Vacuum hoses are clamped to a lifting lid with quick couplings. Design the coupling end that is welded to the lid's pipe.

- Datum: centre of the sealing face.
- Hose side: KF25 to ISO 2861, 40 mm outside, 3 mm rim, clamping taper of 15 degrees at the back, and a recess of 26.2 mm diameter and 2.5 mm depth for the centring ring.
- Pipe side: 28 × 2 mm tube of 304, coaxial, butt-welded.
- The weld must not distort the taper or the sealing face.
- Clear bore: at least 20 mm.
- Rough vacuum inside, clean-room air outside, 15 to 80 °C.
- Two on each lid; 80 a year in all.

The standard settles the front of this piece; the back is mine to choose. I turn it from 304 bar, to match the pipe and be pickled with it.

Behind the 3 mm rim the taper runs down to 28 mm diameter, 4.6 mm from the sealing face. From there a straight hub carries on to a total length of 13 mm. Its 8.4 mm keep the butt weld away from the taper that the clamp pulls on.

The hub copies the pipe, 28 mm outside and 24 mm inside, so the weld joins equal walls and the bore has no step. The sealing face and recess are cut in the same chucking, which keeps them square and concentric to each other. Their edges are broken by only 0.2 mm, to leave the sealing face its width.

CAD program (OpenSCAD, mm):

```openscad
// Port flange. The origin is the middle of the sealing face.

$fn = 96;

TUBE_D = 28;
TUBE_WALL = 2;

// ISO 2861 KF25
KF_D = 40;
KF_RIM = 3;
KF_TAPER = 15;
KF_RECESS_D = 26.2;
KF_RECESS_DEPTH = 2.5;

KF_L = 13;      // the hub keeps its butt weld clear of the taper
KF_EDGE = 0.2;  // broken edges
TUBE_BORE = TUBE_D - 2 * TUBE_WALL;
KF_ROOT = KF_RIM + (KF_D - TUBE_D) / 2 * tan(KF_TAPER);

module flange() {
    rotate_extrude()
        polygon([
            // hub, taper and rim
            [TUBE_BORE / 2, -KF_L],
            [TUBE_D / 2, -KF_L],
            [TUBE_D / 2, -KF_ROOT],
            [KF_D / 2, -KF_RIM],
            // sealing face with its broken edges
            [KF_D / 2, -KF_EDGE],
            [KF_D / 2 - KF_EDGE, 0],
            [KF_RECESS_D / 2 + KF_EDGE, 0],
            [KF_RECESS_D / 2, -KF_EDGE],
            // recess and bore
            [KF_RECESS_D / 2, -KF_RECESS_DEPTH],
            [TUBE_BORE / 2, -KF_RECESS_DEPTH]
        ]);
}

flange();
```
